This piece hangs a small tambourine on a stand's clamp.

Datum is the clamp screw's axis, which is horizontal and runs through the piece. On the column side it carries an M8 weld nut with a 10.5 mm pilot, and a steel strap, 17 mm high and 21.6 mm wide, welded on centrally. The tambourine's flat rear wall goes on the column side too, below the strap. Its top edge is about 12 mm below the screw's axis, and it is fixed by two M5 screws, 50 mm apart and about 36 mm below the axis. Inside the tambourine there is 74 mm of clear width.

The tambourine should slope 7 to 8° down towards the player. A stroke puts 20 N on its front rim, 136 mm from this piece. The stand gets damp at times. 10,000 a year.

A flat wall, a flat strap and a 7° slope between them come to one bent sheet. It is mild steel, blanked, pierced and bent in a die, then chromed after welding.

The upper part stands upright for the strap and nut, with a 10.5 mm hole for the pilot. The bend is 11 mm below the screw's axis, just above the tambourine's edge. Below it a 46 mm apron leans 7° towards the column, and the tambourine takes its slope from it, plus 0.7° from the draft of its wall. Two 5.5 mm holes, 50 mm apart and 25 mm below the bend, take the screws.

The stroke gives 20 N × 136 mm = 2.7 N m. Across the screw holes, 58 mm of 2.5 mm sheet carries that at about 45 MPa. The sheet works harder just below the strap, which holds it over only 21.6 mm. If that width alone carried the stroke, it would see about 120 MPa, half of mild steel's yield of 235 MPa. The plate is 69 mm wide, inside the 74 mm allowed. The inside bend radius equals the thickness, and the corners are clipped by 6 mm.

The part in CadQuery (millimetres):

```python
"""Bracket plate. The bolt's hole is at the origin, in the middle of the sheet."""

from math import cos, radians, sin, tan
import cadquery as cq

M5_CLEAR = 5.5
WELD_NUT_HOLE = 10.5
PLATE_W, PLATE_T, PLATE_CLIP = 69, 2.5, 6
PLATE_TOP, PLATE_KNEE, PLATE_APRON, PLATE_BEND = 13, 11, 46, 7
SCREW_X, SCREW_DROP = 25, 25  # frame screws, below the plate's knee


def sind(angle):
    return sin(radians(angle))


def cosd(angle):
    return cos(radians(angle))


# The sheet's section, with a sharp knee
half = PLATE_T / 2
miter = half * tan(radians(PLATE_BEND / 2))
foot_y, foot_z = PLATE_APRON * sind(PLATE_BEND), -PLATE_KNEE - PLATE_APRON * cosd(PLATE_BEND)
section = [
    (foot_y + half * cosd(PLATE_BEND), foot_z + half * sind(PLATE_BEND)),
    (half, -PLATE_KNEE + miter),
    (half, PLATE_TOP),
    (-half, PLATE_TOP),
    (-half, -PLATE_KNEE - miter),
    (foot_y - half * cosd(PLATE_BEND), foot_z - half * sind(PLATE_BEND)),
]

plate = cq.Workplane("YZ").polyline(section).close().extrude(PLATE_W / 2, both=True)

# Inside and outside of the bend
plate = plate.edges(cq.selectors.NearestToPointSelector((0, half, -PLATE_KNEE))).fillet(PLATE_T)
plate = plate.edges(cq.selectors.NearestToPointSelector((0, -half, -PLATE_KNEE))).fillet(2 * PLATE_T)

# Clipped corners
plate = plate.faces("<Z or >Z").edges("not |X").chamfer(PLATE_CLIP)

nut_hole = cq.Workplane("XZ").circle(WELD_NUT_HOLE / 2).extrude(PLATE_T, both=True)

apron = cq.Plane(
    origin=(0, 0, -PLATE_KNEE),
    xDir=(1, 0, 0),
    normal=(0, -cosd(PLATE_BEND), -sind(PLATE_BEND)),
)
screw_holes = (
    cq.Workplane(apron)
    .pushPoints([(-SCREW_X, -SCREW_DROP), (SCREW_X, -SCREW_DROP)])
    .circle(M5_CLEAR / 2)
    .extrude(PLATE_T, both=True)
)

result = plate.cut(nut_hole).cut(screw_holes)
```
